The worktop of a potting bench is made of planks running front to back. This is the left end one, under the foot of a raised shelf unit. Positions are from its front left corner.

- It covers 80.5 mm of width and 495 mm of depth. The next plank begins 2 mm further on, with a tongue 5 mm thick and 8 mm wide along its edge. The tongue starts 14 mm from the front, with a 6.5 mm fillet before it, at mid-thickness of a 15 mm top.
- Both planks must be free to swell across that gap.
- A shelf upright 15 mm thick stands on it, centred at x = 25 mm. Screws rise into it at y = 362 and 478 mm.
- The unit's foot is screwed down through it at x = 46.5 mm, y = 380 and 460 mm, into battens.
- One upright screw may pull with 284 N.
- Rain and wet soil; 3,000 a year.

The tongue crosses the 2 mm gap and so needs 6 mm of groove. I make the groove 8 mm deep, which just lets the gap close fully. It is 5.4 mm high, leaving lips of 4.8 mm in the 15 mm plank.

It stops 4.8 mm from the front, so the visible end stays plain, and runs out at the rear, where water can leave. The left edge is outside and stays square.

The two holes under the upright are countersunk from below, as their screws go up into it. The two for the foot are plain 4 mm holes, since those screws' heads sit above, in the foot. All four lie clear of the groove.

The plank is spruce with the grain running front to back. It is sawn to length, grooved on the router, drilled in a jig and stained.

The model, in FreeCAD:

```python
"""Top left plank. The origin is the middle of its top face, with x to the right, y to the rear and z up;
the front left corner lies at x = -40.25, y = -247.5."""

import FreeCAD as App
import Part
from FreeCAD import Vector

BOTH = (-1, 1)  # left and right, front and rear, or bottom and top
WIDTH = 1133
DEPTH = 495
T = 20
PLAY = 0.4
SCREW = 3.5
CLEAR = 4
TOP_T = 15
OVERHANG = 2.5
REAR_Y = DEPTH - 2 * OVERHANG
TOP_PLANK_W, SEAM = 95, 2  # the seams leave the planks room to swell
TONGUE_T, TONGUE_W, TONGUE_STOP, TONGUE_R = 5, 8, 14, 6.5  # a tongue closes each seam of the top, which drains to the rear
TOP_END_W = (WIDTH - 10 * TOP_PLANK_W - 11 * SEAM) / 2
TOP_END_X = (WIDTH - TOP_END_W) / 2
BATTEN_T = 25
HUTCH_D = 145
HUTCH_T = 15
HUTCH_IN = 534
HUTCH_Y = REAR_Y - HUTCH_D
FOOT_W = 28
FOOT_DOWN_Y = 40
UPRIGHT_X = HUTCH_IN + HUTCH_T / 2
UPRIGHT_SCREW_Y = [HUTCH_D / 2 + s * 58 for s in BOTH]  # up through the worktop; they take the hutch's tipping load
BATTEN_Y = (T + BATTEN_T / 2, *[HUTCH_Y + HUTCH_D / 2 + s * FOOT_DOWN_Y for s in BOTH])

hand = -1

# in the right edge
groove_d = TONGUE_T + PLAY
groove_end_y = TONGUE_STOP - DEPTH / 2 - TONGUE_R
groove_x = TOP_END_W / 2 - TONGUE_W
groove_bottom = -TOP_T / 2 - groove_d / 2
groove_top = -TOP_T / 2 + groove_d / 2
rear_bottom = Vector(groove_x, DEPTH / 2, groove_bottom)
rear_top = Vector(groove_x, DEPTH / 2, groove_top)
end_bottom = Vector(groove_x, groove_end_y, groove_bottom)
end_middle = Vector(groove_x, groove_end_y - groove_d / 2, -TOP_T / 2)
end_top = Vector(groove_x, groove_end_y, groove_top)
outline = Part.Wire([
    Part.LineSegment(rear_bottom, end_bottom).toShape(),
    Part.Arc(end_bottom, end_middle, end_top).toShape(),
    Part.LineSegment(end_top, rear_top).toShape(),
    Part.LineSegment(rear_top, rear_bottom).toShape(),
])
groove = Part.Face(outline).extrude(Vector(TONGUE_W, 0, 0))

result = Part.makeBox(TOP_END_W, DEPTH, TOP_T, Vector(-TOP_END_W / 2, -DEPTH / 2, -TOP_T))
result = result.cut(groove)

for y in BATTEN_Y[1:]:
    pos = Vector(hand * (HUTCH_IN - FOOT_W / 2 - TOP_END_X), y - REAR_Y / 2, -TOP_T)
    result = result.cut(Part.makeCylinder(CLEAR / 2, TOP_T, pos))

for y in UPRIGHT_SCREW_Y:
    pos = Vector(hand * (UPRIGHT_X - TOP_END_X), HUTCH_Y + y - REAR_Y / 2, -TOP_T)
    result = result.cut(Part.makeCylinder(CLEAR / 2, TOP_T + 1, pos))
    result = result.cut(Part.makeCone(SCREW, 0, SCREW, pos))

Part.show(result)
```
